This is the body of an open-faced wall clock: Roman numerals with the wall showing between them. We need 1,500 a year, in bright metal with soft edges.

Datum: dial centre, back face z = 0, front positive.
- Width 400 to 520 mm, numerals at least 65 mm tall, minute hand tip at radius 207.
- Top gear: laps behind the frame out to radius 136.5, on two M3 screws from behind at radius 132, 9° either side of twelve. They enter 4 mm.
- Two lower gears: centres at radius 83.5, 120° either side of twelve, backs at z = 4, M5 studs through the hubs. Right gear: tip radius 48, rim solid outside 38. Left: 39.5 and 28.5.
- Three more M5 studs as ornament, 15 mm heads, places free.
- Movement: 56 mm square on centre, z = -9 to 8.
- Wall at z = -18.5, behind 3 mm pads, 8 mm across.

It hangs by the top gear's screws and must take a 55 N downward pull. Mass at most 1.3 kg.

The numerals can do the structural work, so I let their 36 strokes join an outer ring (460/426 mm) to an inner one (275/253 mm). That makes them 75.5 mm tall and keeps the rim clear of the minute hand's tip. The inner ring is centred on the radius of the lap screws.

At 8 mm thick, aluminium A356 gives about 1.1 kg; zinc would give 2.7. Sand casting suits 1,500 a year and brings the feet and seats along. The back is the parting, sides have 2° of draft, and front edges are rounded by 1.5 mm. Polishing and nickel give the bright face.

A strut from the bottom lug carries a crossbar, 12 mm wide and 4 thick, under both lower hubs. Ledges at the same height take the gear rims. The right gear overlaps the ring, so a recess of 50 mm radius lets it in. Four tapered feet, 15.5 mm high, bring the pads to the wall. The lap screw holes are blind, leaving the front unbroken.

CAD program (CadQuery, mm):

```python
"""Frame."""

import cadquery as cq
from math import atan2, cos, degrees, hypot, radians, sin, tan

CLOCK_R, RIM_IN_R = 230, 213
RING_OUT_R, RING_IN_R = 137.5, 126.5
FRAME_T, DRAFT = 8, 2
FRAME_EDGE, WINDOW_CORNER = 1.5, 2
FOOT_RATIO = 0.88  # the letters of a numeral draw together toward the centre
STROKES = {"I": [(0, 0, 7)], "V": [(-12, -2, 8.5), (12, 2.5, 6.5)], "X": [(-13.5, 11.5, 7), (13.5, -11.5, 6.5)]}  # head, foot, width
NUMERALS = [("I", [0]), ("II", [-7, 7]), ("III", [-16, 0, 16]), ("IIII", [-22.5, -7.5, 7.5, 22.5]),
            ("V", [0]), ("VI", [-8, 20]), ("VII", [-14.5, 10.5, 26]), ("VIII", [-22, 4, 20, 36]),
            ("IX", [-20, 7]), ("X", [0]), ("XI", [-7, 20]), ("XII", [-14, 13, 28])]
LUG_ANGLE, LUG_R, LUG_ROUND, LUG_REACH, LUG_BLEND = 47.5, 128, 11, 119, 20
LOW_LUG_R, LOW_LUG_W, LOW_LUG_TOP, LOW_LUG_BLEND = 119, 50, 106, 10
STRUT_W = 10
SEAT_Z, SEAT_PLAY, SEAT_CORNER, BAR_W = 4, 2, 0.8, 12
LEFT_LEDGE_W, RIGHT_LEDGE_W, LEDGE_FLARE, LEDGE_R = 28, 60, 12, 131
FOOT_D = 12
FOOT_DRAFT = 5
FOOT_ROOT = 2
PAD_T = 3
RIGHT_TEETH = (48, 20, 207, 16, 8)  # no teeth beside the movement
GEAR_CORNER = 1.5
GEAR_EDGE = 1
GEAR_T = 5.5
LOW_GEAR_R = 83.5
GEAR_ANGLE = 120
RIGHT_RIM_R = 38
LEFT_RIM_R = 28.5
LAP_R = 132
LAP_ANGLE = 9
LAP_THREAD = 5.3
LAP_HOLE = 6.1
DISC_R = 75
M3 = 3
M3_CORE = 2.5
M5_CLEAR = 5.5
DEPTH = 50
SHAFT_SEAT = 17.4
CUSHION_T = 1.5
HAND_NUT_T = 5.5
HAND_T = 0.6
DISC_Z = SEAT_Z + GEAR_T
CASE_Z = DISC_Z - CUSHION_T
MINUTE_Z = CASE_Z + SHAFT_SEAT
WALL_Z = MINUTE_Z + HAND_T + HAND_NUT_T - DEPTH
FOOT_H = -WALL_Z - PAD_T


def polar(r, angle):
    """The point at r from the dial's centre, clockwise from twelve."""
    return (r * sin(radians(angle)), r * cos(radians(angle)))


RIGHT_AT = polar(LOW_GEAR_R, GEAR_ANGLE)
LEFT_AT = polar(LOW_GEAR_R, -GEAR_ANGLE)
LUGS = [polar(LUG_R, -LUG_ANGLE), polar(LUG_R, LUG_ANGLE), polar(LOW_LUG_R, 180)]
FEET = [polar((CLOCK_R + RIM_IN_R) / 2, a) for a in range(45, 360, 90)]  # the lower two and the wall screw make a three-point rest
LAP_SCREWS = [polar(LAP_R, a) for a in (-LAP_ANGLE, LAP_ANGLE)]


def round_corners(sketch, radius, where=lambda v: True):
    """Fillet the vertices at which two edges of a sketch meet at an angle."""
    ends = [(e.positionAt(t), e.tangentAt(t)) for e in sketch.reset().edges().vals() for t in (0, 1)]

    def is_corner(v):
        ways = [way for at, way in ends if (at - v.Center()).Length < 1e-4]
        return len(ways) == 2 and abs(ways[0].dot(ways[1])) < 0.9999 and where(v)

    return sketch.reset().vertices().filter(is_corner).fillet(radius).reset()


def cast_plate(profile, thickness, edge):
    """A sand-cast plate: flat back on the parting, drafted sides, rounded front edges."""
    return profile.extrude(thickness, taper=DRAFT).faces(">Z").edges().fillet(edge)


def numeral_windows():
    windows = cq.Sketch().circle(RIM_IN_R).circle(RING_OUT_R, mode="s")
    for hour, (letters, places) in enumerate(NUMERALS, 1):
        turn = cq.Location((0, 0, 0), (0, 0, 1), -30 * hour)
        for letter, place in zip(letters, places):
            for head, foot, width in STROKES[letter]:
                a, b = (FOOT_RATIO * place + foot, RING_OUT_R), (place + head, RIM_IN_R)
                dx, dy = b[0] - a[0], b[1] - a[1]
                middle = cq.Location(((a[0] + b[0]) / 2, (a[1] + b[1]) / 2, 0))
                windows.push([turn * middle]).rect(hypot(dx, dy) + 2 * width, width, degrees(atan2(dy, dx)), mode="s").reset()
    return round_corners(windows, WINDOW_CORNER)


def centre_window():
    window = (
        cq.Sketch()
        .circle(RING_IN_R)
        .push([cq.Location((*polar(LUG_REACH + LUG_ROUND, a), 0), (0, 0, 1), 90 - a) for a in (-LUG_ANGLE, LUG_ANGLE)])
        .circle(LUG_ROUND, mode="s")
        .reset()
    )
    window = round_corners(window, LUG_BLEND)
    side = [(LOW_LUG_W / 2, -RING_IN_R), (STRUT_W / 2, -LOW_LUG_TOP), (STRUT_W / 2, LEFT_AT[1] + BAR_W / 4)]
    foot = (0, -RING_OUT_R)
    window.polygon([foot, *side, *[(-x, y) for x, y in reversed(side)], foot], mode="s")
    window = round_corners(window, LOW_LUG_BLEND, lambda v: v.Center().y < -DISC_R)
    return round_corners(window, WINDOW_CORNER)


def ledge(angle, width, rim_r):
    """A low shelf inside the ring, on which a gear's rim lies."""
    flare = [(width / 2, LOW_GEAR_R), (width / 2, LUG_REACH), (width / 2 + LEDGE_FLARE, LUG_REACH + LEDGE_FLARE)]
    shelf = (
        cq.Sketch()
        .circle(LEDGE_R)
        .polygon([*flare, *[(-x, y) for x, y in reversed(flare)], flare[0]], mode="i")
        .push([(0, LOW_GEAR_R)])
        .circle(rim_r + GEAR_CORNER, mode="s")
        .reset()
    )
    shelf = round_corners(shelf, GEAR_CORNER)
    return cast_plate(cq.Workplane("XY").placeSketch(shelf), SEAT_Z, GEAR_EDGE).rotate((0, 0, 0), (0, 0, 1), -angle)


def frame_casting():
    windows = (
        cq.Workplane("XY")
        .placeSketch(numeral_windows(), centre_window())
        .extrude(FRAME_T, combine=False, taper=-DRAFT)
    )
    frame = (
        cq.Workplane("XY")
        .circle(CLOCK_R)
        .extrude(FRAME_T, taper=DRAFT)
        .cut(windows)
        .faces(">Z")
        .edges()
        .fillet(FRAME_EDGE)
    )
    # crossbar under the lower gears' hubs
    bar = cq.Workplane("XY").center(0, RIGHT_AT[1]).slot2D(2 * RIGHT_AT[0] + BAR_W, BAR_W)
    frame = (
        frame.union(cast_plate(bar, SEAT_Z, GEAR_EDGE))
        .union(ledge(GEAR_ANGLE, RIGHT_LEDGE_W, RIGHT_RIM_R))
        .union(ledge(-GEAR_ANGLE, LEFT_LEDGE_W, LEFT_RIM_R))
    )
    frame = frame.edges(cq.selectors.NearestToPointSelector((*polar(RING_IN_R, -GEAR_ANGLE), SEAT_Z))).fillet(WINDOW_CORNER)

    # the right gear's teeth lie in a recess of the ring, not on its face
    seat_r = RIGHT_TEETH[0] + SEAT_PLAY
    seat = (
        cq.Workplane(obj=cq.Solid.makeCone(seat_r, seat_r + FRAME_T * tan(radians(DRAFT)), FRAME_T))
        .faces("<Z")
        .edges()
        .fillet(SEAT_CORNER)
        .translate((*RIGHT_AT, SEAT_Z))
    )
    frame = frame.cut(seat)

    foot = cq.Solid.makeCone(FOOT_D / 2 - FOOT_H * tan(radians(FOOT_DRAFT)), FOOT_D / 2, FOOT_H)
    feet = cq.Workplane("XY", origin=(0, 0, -FOOT_H)).pushPoints(FEET).eachpoint(lambda loc: foot.moved(loc), True)
    return (
        frame.union(feet)
        .edges("%CIRCLE")
        .filter(lambda e: abs(e.radius() - FOOT_D / 2) < 0.01 and e.Center().Length > RIM_IN_R)
        .fillet(FOOT_ROOT)
    )


bolt_holes = cq.Workplane("XY").pushPoints([*LUGS, RIGHT_AT, LEFT_AT]).circle(M5_CLEAR / 2).extrude(2 * FRAME_T, both=True)
# blind, from behind
lap_threads = cq.Workplane("XY").pushPoints(LAP_SCREWS).circle(M3 / 2).extrude(LAP_THREAD)
lap_holes = cq.Workplane("XY").pushPoints(LAP_SCREWS).circle(M3_CORE / 2).extrude(LAP_HOLE)

result = frame_casting().cut(bolt_holes).cut(lap_threads).cut(lap_holes)
```
